Design the driving gear of a rack drive in a school kit. Take the shaft's axis and the hub's flange face as datum. The flange is 30 mm across, with a spigot 7.9 mm in diameter and 2 mm high, and two M4 threads at (8, 8) and (-8, -8) mm. The screws come from the gear's free side and have heads 7.6 mm across.

The rack is nylon, module 1, 20°, with its pitch line 20 mm from the axis. It is 8 mm wide: on the hub's side it reaches 1 mm behind the flange face, and on the other side 7 mm in front of it. The rack's screws lie 24.5 mm from the axis. They have nuts 7 mm across flats on the hub's side and spacers 7 mm across on the free side, so the gear must pass between them.

Peak torque is 0.14 N m, in both directions, dry and uncovered. Other builds bolt parts to this gear, so give it M4 holes all round on the kit's 8 mm grid. We make 2,000 a year.

A pitch radius of 20 mm at module 1 means 40 teeth. The nuts and spacers beside the rack limit the width: at 6 mm the gear keeps 1 mm clear of them on each side.

The tooth load is 0.14 / 0.02 = 7 N. Over 6 mm of width and with a form factor of 0.39, that is 7 / (6 x 1 x 0.39) = 3 MPa, little for acetal, which also runs dry against nylon. Moulding gives all the teeth at once. Each tooth is thinned by 0.1 mm for backlash.

A solid disc 6 mm thick would sink as it cools. Pockets 2 mm deep on both faces leave a 2 mm web, a rim about 2 mm thick under the teeth, and eight 2 mm ribs. Four small cores thin the nave.

The 8 mm bore centres on the spigot. Eight 4.1 mm holes stand round it on the grid, and two of them, on one diagonal, take the hub's screws.

CAD program (CadQuery, mm):

```python
"""Gear."""

from math import acos, cos, pi, radians, sin, tan
import cadquery as cq

GRID = 8
HOLE = 4.1
MODULE, PRESSURE_ANGLE, BACKLASH = 1, 20, 0.2
TOOTH_PITCH = pi * MODULE
GEAR_TEETH, GEAR_WEB = 40, 2
GEAR_W = 6  # 1 clear of the rack's spacers and of its nuts
GEAR_R = MODULE * GEAR_TEETH / 2
GEAR_RIM_D, GEAR_BORE, GEAR_BOSS_D, GEAR_NAVE_D, GEAR_RIB = 33.4, 8, 6.6, 16, 2
GEAR_RIBS = 8
GEAR_CORE_D, GEAR_CORE_R = 2.6, 6.6


def gear_outline():
    base = GEAR_R * cos(radians(PRESSURE_ANGLE))
    root, tip = GEAR_R - 1.25 * MODULE, GEAR_R + MODULE

    def involute(r):
        angle = acos(min(base / r, 1))
        return tan(angle) - angle

    def flank(r, side, tooth):
        angle = (TOOTH_PITCH - BACKLASH) / 4 / GEAR_R + involute(GEAR_R) - involute(r)
        turn = side * angle + 2 * pi * tooth / GEAR_TEETH
        return r * cos(turn), r * sin(turn)

    outline = cq.Workplane("XY").moveTo(*flank(root, -1, 0))
    for k in range(GEAR_TEETH):
        outline = (
            outline.threePointArc(flank(GEAR_R, -1, k), flank(tip, -1, k))
            .lineTo(*flank(tip, 1, k))
            .threePointArc(flank(GEAR_R, 1, k), flank(root, 1, k))
        )
        if k < GEAR_TEETH - 1:
            outline = outline.lineTo(*flank(root, -1, k + 1))
    return outline.close()


depth = (GEAR_W - GEAR_WEB) / 2
pockets = (
    cq.Workplane("XY")
    .circle(GEAR_RIM_D / 2)
    .circle(GEAR_NAVE_D / 2 + 0.6)
    .extrude(depth)
)
rib = cq.Workplane("XY").rect(2 * GEAR_R, GEAR_RIB).extrude(depth)
for k in range(GEAR_RIBS // 2):
    pockets = pockets.cut(rib.rotate((0, 0, 0), (0, 0, 1), 360 / GEAR_RIBS * k))
bosses = (
    cq.Workplane("XY").rarray(GRID, GRID, 3, 3).circle(GEAR_BOSS_D / 2).extrude(depth)
)
cores = (
    cq.Workplane("XY")
    .polarArray(GEAR_CORE_R, 45, 360, 4)
    .circle(GEAR_CORE_D / 2)
    .extrude(depth)
)
pockets = pockets.cut(bosses).union(cores)

gear = gear_outline().extrude(GEAR_W)
for z in (0, GEAR_W - depth):
    gear = gear.cut(pockets.translate((0, 0, z)))

result = (
    gear.faces(">Z")
    .workplane(origin=(0, 0, GEAR_W))
    .rarray(GRID, GRID, 3, 3)
    .hole(HOLE)
    .faces(">Z")
    .workplane(origin=(0, 0, GEAR_W))
    .hole(GEAR_BORE)
)
```
